One target on a pinball board should ring when a steel ball hits it. The ball is 11 mm across, weighs 5.4 g and arrives at 1.8 m/s at the very most, usually far slower.

The bell sits on top of a tubular post, 4 mm outside and 15.5 mm tall, that stands on the board. A nail with a 1.6 mm shank and a 3.2 mm round head goes down through bell and post and clamps both. The nearest field nails, also 1.6 thick, have their centres 28.6 mm from the post's axis, and a ball must be able to pass between them and the bell. Children's hands reach it from above, so no edge may point up. Dry rooms. Quantity: 10,000 a year.

To ring, the bell must be free everywhere except at its fixing. So it is a cup, open downward, that touches only the post and the nail's head at its crown. It is drawn from 0.6 mm DC01 steel, pierced 1.8 mm for the nail and blackened.

The passing ball limits the diameter: 28.6 − 0.8 − 11 = 16.8 mm of radius at most. I take 15 mm, so the ball has 1.8 mm to spare.

The height follows from the ball's centre, 5.5 mm above the board. With 13.5 mm of depth the rim hangs at 15.5 + 0.6 − 13.5 = 2.6 mm, clear of the wood and well below the point of contact. The shoulder has a radius of 12 mm, which is easy to draw and leaves the wall nearly upright where the ball strikes.

One weakness stays: a hand pressing hard on the rim works on a 15 mm lever and can bend the crown or loosen the nail.

The model, in CadQuery:

```python
"""Bell."""

import cadquery as cq

NAIL_HOLE = 1.8
BELL_D, BELL_H, BELL_T, BELL_R = 30, 13.5, 0.6, 12


def dome(width, top, depth, radius):
    """A round solid that hangs from z = top, with its upper edge rounded."""
    return (
        cq.Workplane("XY", origin=(0, 0, top))
        .circle(width / 2)
        .extrude(-depth)
        .faces(">Z")
        .edges()
        .fillet(radius)
    )


def pressing(width, depth, radius, thickness, hole_d=NAIL_HOLE):
    """A drawn shell, open downward; z = 0 is the underside of its crown."""
    return (
        dome(width, thickness, depth, radius)
        .cut(dome(width - 2 * thickness, 0, depth, radius - thickness))
        .faces(">Z")
        .workplane(origin=(0, 0, 0))
        .hole(hole_d)
    )


result = pressing(BELL_D, BELL_H, BELL_R, BELL_T)
```
